Each propeller of a small camera drone turns in a round cage. This guard closes the cage's top.

Sizes are from the propeller's axis, heights from the guard's underside:
- Four posts with M2 threads carry it, on an 86 mm circle at 45 degrees to the guard's own x and y axes.
- The duct wall below is 91 mm across at its top. Four of its tabs, 7.3 x 1.4 mm and 0.8 mm high, stand on x and y at radius 43.2, long side along the rim.
- The 76 mm propeller's blades come within 5 mm. Its two screws, 2.5 mm off the axis, come within 2.8 mm, and a hex key should reach them.
- A 20 mm ball pressed on with 10 N must not touch a blade.
- As much air as possible must pass.
- No splinters when it breaks.
- 2,000 a year.

The ball sets the mesh and the air wants few bars. I cut a square lattice by laser from 1 mm aluminium 7075-T6, which bends and does not splinter.

Bars 1.2 mm wide at a 15 mm pitch leave openings of 13.8 mm. The ball sinks 2.8 mm into one, or 1.8 mm below the underside, and leaves about 3 mm for the lattice's give. At a 20 mm pitch it would sink 5.6 mm below the underside and meet the blades. The bars cover about 15% of the area.

A 1.7 mm rim runs round the outside. It widens around four slots of 7.5 x 1.6 mm, which take the wall's tabs with 0.1 mm of play all round. Each post hole has a 4.6 mm boss, tied to the grid by two short bars. The centre square is left whole but for a 13.6 mm eye, through which a key reaches the propeller's screws, and four 2 mm holes.

CAD program (FreeCAD, mm):

```python
"""Upper lattice."""

from math import sqrt
import FreeCAD as App
import Part
from FreeCAD import Vector

M2_CLEAR = 2.2
PLATE_T = 1
CORNER_R = 0.8
CAGE_D, RIM_W, POST_CIRCLE, POST_BOSS_D = 91, 1.7, 86, 4.6
BAR_PITCH, BAR_W, BARS = 15, 1.2, 6
RIM_SLOT, RIM_SLOT_R, SLOT_FRAME = (7.5, 1.6), 43.2, 1
EYE_D, EYE_HOLE_D, EYE_HOLE_CIRCLE = 13.6, 2, 17


def disc(radius, x=0):
    """A round face centred on the x axis."""
    return Part.Face(Part.Wire(Part.makeCircle(radius, Vector(x, 0, 0))))


def slot(length, width):
    """A slot across the x axis, at the rim."""
    x, r = RIM_SLOT_R, width / 2
    y = length / 2 - r
    return Part.Face(Part.Wire([
        Part.makeLine(Vector(x + r, -y, 0), Vector(x + r, y, 0)),
        Part.Arc(Vector(x + r, y, 0), Vector(x, y + r, 0), Vector(x - r, y, 0)).toShape(),
        Part.makeLine(Vector(x - r, y, 0), Vector(x - r, -y, 0)),
        Part.Arc(Vector(x - r, -y, 0), Vector(x, -y - r, 0), Vector(x + r, -y, 0)).toShape(),
    ]))


def polar(shape, start=0):
    """Four copies around the centre."""
    return [shape.rotated(Vector(0, 0, 0), Vector(0, 0, 1), start + 90 * i) for i in range(4)]


def grid():
    """The rim and bars; the centre square is left whole."""
    post = POST_CIRCLE / 2 / sqrt(2)
    solid_areas = [Part.makePlane(BAR_PITCH, BAR_PITCH, Vector(-BAR_PITCH / 2, -BAR_PITCH / 2, 0))]
    for i in range(BARS):
        low = (i - (BARS - 1) / 2) * BAR_PITCH - BAR_W / 2
        solid_areas.append(Part.makePlane(BAR_W, CAGE_D, Vector(low, -CAGE_D / 2, 0)))
        solid_areas.append(Part.makePlane(CAGE_D, BAR_W, Vector(-CAGE_D / 2, low, 0)))
    solid_areas += polar(disc(POST_BOSS_D / 2, POST_CIRCLE / 2), 45)
    arm_start = 1.5 * BAR_PITCH
    arm = post - arm_start
    solid_areas += polar(Part.makePlane(arm, BAR_W, Vector(arm_start, post - BAR_W / 2, 0)))
    solid_areas += polar(Part.makePlane(BAR_W, arm, Vector(post - BAR_W / 2, arm_start, 0)))
    solid_areas += polar(slot(RIM_SLOT[0] + 2 * SLOT_FRAME, RIM_SLOT[1] + 2 * SLOT_FRAME))
    windows = disc(CAGE_D / 2 - RIM_W).cut(solid_areas)

    openings = [window.makeOffset2D(-CORNER_R).makeOffset2D(CORNER_R) for window in windows.Faces]
    openings += polar(slot(*RIM_SLOT))
    openings += polar(disc(M2_CLEAR / 2, POST_CIRCLE / 2), 45)
    return disc(CAGE_D / 2).cut(openings)


eye = EYE_D
holes = EYE_HOLE_CIRCLE
hole = EYE_HOLE_D

bars = grid()
sketch = bars.cut([disc(eye / 2)] + polar(disc(hole / 2, holes / 2), 45))
part = sketch.extrude(Vector(0, 0, PLATE_T))

result = part.removeSplitter()
Part.show(result)
```
